Two jobs in a small crawling robot call for a round part on an M5 screw, and one part should do both, 16 a year in all. Two of them, glued to the faces of a 28 mm core, keep a 0.25 mm wire on a pulley; two more turn freely as wheels on another axle, where a pulley 28 mm across must hang clear of the table between them. The whole unit weighs 80 g with its load and moves some 24 mm every ten seconds on indoor tables.

Both jobs ask for slightly more than 28 mm, so 30 mm serves them together. As a flange the disc stands 1 mm above the core, four times the wire's thickness. As a wheel it lifts the neighbouring pulley 1 mm off the table.

I laser cut it from 3 mm plywood. The two wheels never carry more than 0.8 N between them, and they turn only about a quarter of a turn per step, so a bearing would be wasted. The bore is reamed to 5.1 mm, which leaves 0.1 mm on the M5 screw and takes away the rough cut edge. One side has a 0.3 mm lead-in, which goes onto the screw first. The disc is otherwise plain, so either use needs only the same file.

The part in CadQuery (millimetres):

```python
"""Disc."""

import cadquery as cq

PLY = 3
M5_PIVOT = 5.1
LEAD_IN = 0.3  # on the face at z = 0
DISC_D = 30

disc = (
    cq.Workplane("XY")
    .circle(DISC_D / 2)
    .extrude(PLY)
    .faces("<Z")
    .workplane()
    .cskHole(M5_PIVOT, M5_PIVOT + 2 * LEAD_IN, 90)
)

result = disc
```
